- Keeps apart the outer rings of two ball bearings in a drone's rotor motor.
- Housing: 32 mm bore, in which the 15 × 32 × 9 mm bearings sit.
- The inner rings are held 17.0 mm apart by a sleeve 19.2 mm across, which turns with the shaft inside this part.
- The rotor's pull, up to 300 N along the shaft, passes from the lower outer ring through this part to the upper one.
- The motor runs warm. Fitted by hand.
- Wanted: 4,000 a year.

The length has to match the inner sleeve, 17.0 mm; otherwise clamping the shaft's stack would load the balls sideways. The outside is 31.9 mm, which drops into the 32 mm bore by hand.

That leaves the wall. A 28 mm bore makes it 1.95 mm, keeps the contact near the outer ring's rim, and clears the turning sleeve by 4.4 mm all round. On 183 mm² the 300 N is only 1.6 MPa, so strength decides nothing, and 6061 is light.

I turn it from tube, which leaves little to bore, and part it off. Tumbling takes off the burrs, which could otherwise hold a ring out of square.

The model, in CadQuery:

```python
"""Bearing spacer."""

import cadquery as cq

CLAMP_TOP = 33
BEARING_D = 32
BEARING_W = 9
BEARING_TOP = 68

SPACER_H = BEARING_TOP - CLAMP_TOP - 2 * BEARING_W


def make_bearing_spacer():
    return cq.Workplane("XY").circle(BEARING_D / 2 - 0.05).circle(14).extrude(SPACER_H)


result = make_bearing_spacer()
```
